A helicopter's swashplate has a ring that must turn exactly in step with the rotor. A hinged arm drives it from the mast. We need the piece that ties this arm to the mast.

- Mast: 25 mm, with a locating hole 3.6 mm across and 3 mm deep. Heights count from this hole.
- The arm's hinge axis lies at height 0, 24 mm from the mast's axis, square to it and parallel to the locating hole. The arm bears on a flat face 6 mm from the mast's axis, and its shoulder screw has an M5 thread 10 mm long.
- A fixed sleeve ends 22 mm below; the rotor hub starts 45 mm above.
- It carries only bearing drag; allow 2 N m. The angle may never slip.
- 1,067 rpm, outdoors. 15 a year.

Friction alone could creep and put the controls out of phase, so this is a slit collar with a positive lock. One M5 screw closes the 3.4 mm slit on the mast. An M5 screw with a dog point goes through a boss into the locating hole. If the grip were lost, 2 N m would load the point with 160 N, about 17 MPa.

The profile is the same through its whole thickness, so it is milled from 7075 plate, with the screw holes drilled from the sides. At 14 mm it stands 7 mm either side of the hinge and stays 15 mm clear of the sleeve.

The ring is 4.5 mm thick round the bore. Opposite the slit a lug reaches to 31 mm, 7 mm past the hinge. It is 12 mm wide, which puts the arm's face at 6 mm and gives the hinge screw its whole 10 mm of thread. The clamping ears leave 20 mm across for an M5 x 20 screw. They reach 27.5 mm from the mast's axis, and the slit runs out through their ends: if it stopped at 25 mm, a 2.5 mm bridge would still join them and the collar couldn't grip.

The part in CadQuery (millimetres):

```python
"""Driver clamp."""

import math
import cadquery as cq

CLEAR = {3: 3.4, 4: 4.5, 5: 5.5, 6: 6.6, 8: 9, 10: 11, 14: 15}  # ISO 273

MAST_D = 25
DRIVER_AT = (24, 1186)

LUG_WIDE = 12
THICK = 14
bore = MAST_D
pivot = DRIVER_AT[0]

lug = (
    cq.Workplane("XY")
    .box(pivot + 7, LUG_WIDE, THICK, centered=(False, True, True))
    .edges("|Z")
    .fillet(2)
)
ears = (
    cq.Workplane("XY")
    .box(bore / 2 + 15, 20, THICK, centered=(False, True, True))
    .edges("|Z")
    .fillet(2)
    .translate((-bore / 2 - 15, 0, 0))
)
boss = (
    cq.Workplane("XY")
    .box(11, bore / 2 + 8, THICK, centered=(True, False, True))
    .edges("|Z")
    .fillet(1)
)
# the slit, out through the ends of the ears
slit = (
    cq.Workplane("XY")
    .box(bore / 2 + 16, 3.4, THICK, centered=(False, True, True))
    .translate((-bore / 2 - 16, 0, 0))
)

clamp = (
    cq.Workplane("XY")
    .cylinder(THICK, bore / 2 + 4.5)
    .union(lug)
    .union(ears)
    .union(boss)
    .edges("|Z")
    .filter(lambda e: abs(math.hypot(e.Center().x, e.Center().y) - bore / 2 - 4.5) < 0.01 and abs(e.Center().y) > 1)
    .fillet(1.6)
    .cut(cq.Workplane("XY").cylinder(THICK, bore / 2))
    .cut(slit)
)

clamp = (
    clamp
    .copyWorkplane(cq.Workplane("XZ", origin=(pivot, LUG_WIDE / 2, 0)))
    .circle(5 / 2)
    .cutBlind(LUG_WIDE)
    .copyWorkplane(cq.Workplane("XZ", origin=(-bore / 2 - 9.5, 10, 0)))
    .circle(CLEAR[5] / 2)
    .cutBlind(10)
    .copyWorkplane(cq.Workplane("XZ", origin=(-bore / 2 - 9.5, -10, 0)))
    .circle(5 / 2)
    .cutBlind(-10)
    .copyWorkplane(cq.Workplane("XZ", origin=(0, bore / 2 + 8, 0)))
    .circle(5 / 2)
    .cutBlind(10)
)

result = clamp
```
